We need 1,500 pins a year to connect a circuit breaker's opening spring to a crank on its main shaft. The crank is 10 mm thick with a 10 mm reamed hole, and the spring, 34 mm across with a hook of 6 mm wire, pulls square to the pin in a plane 17.5 mm from the crank's face, with 760 N when the breaker is open and 1350 N when it is closed. The hook must stay in that plane while the crank swings 43° under it, through 10,000 operations.

The spring is 17 mm in radius and has to clear the crank, so the pin must stick out on one side and carry its load in bending. At the crank's face that is 1350 × 17.5 = 23.6 N m, or 240 MPa in a 10 mm pin. Mild steel would yield at about 235 MPa. I turn the pin from 42CrMo4 and harden it, which also resists the wear of the hook turning on it.

It is ground to 10.03 mm and pressed into the crank's hole over the full 10 mm, so no clip or head is needed. The end that goes in first is chamfered.

A round groove, 1 mm deep and shaped to the 6 mm wire, keeps the hook in its plane and spreads the contact. It lies 27.5 mm from the pressed end. The pin ends 6 mm beyond the groove's middle, which leaves a full-diameter collar to stop the hook from sliding off.

CAD program (CadQuery, mm):

```python
"""Opening pin. z = 0 is its pressed end, flush with the crank's far face; the face on the spring's side is at z = 10."""

import cadquery as cq

PIN_TIGHT = 0.03
INNER_X = 38
HUB_L = 24
CRANK_T = 10
CENTRE_CRANK_X = INNER_X - 0.5 - HUB_L / 2  # from the breaker's middle to the middle of the crank's thickness
OPEN_X, OPEN_PIN_D = -3, 10
HOOK_DEPTH = 1
OPEN_WIRE = 6


def hook_groove(r, seat, wire):
    return (
        cq.Workplane("XZ")
        .moveTo(r - HOOK_DEPTH + wire / 2, seat)
        .circle(wire / 2)
        .revolve(360, (0, 0), (0, 1))
    )


OPEN_SEAT = OPEN_X + CENTRE_CRANK_X + CRANK_T / 2


def hook_pin(r, seat, wire, *shank):
    """A pin with a round groove for a spring's hook."""
    return (
        cq.Workplane("XZ")
        .polyline([*shank, (r, seat + wire), (0, seat + wire)])
        .close()
        .revolve(360, (0, 0), (0, 1))
        .faces(">Z")
        .edges()
        .fillet(1)
        .cut(hook_groove(r, seat, wire))
    )


r = (OPEN_PIN_D + PIN_TIGHT) / 2

result = hook_pin(r, OPEN_SEAT, OPEN_WIRE, (0, 0), (r - 0.5, 0), (r, 1))
```
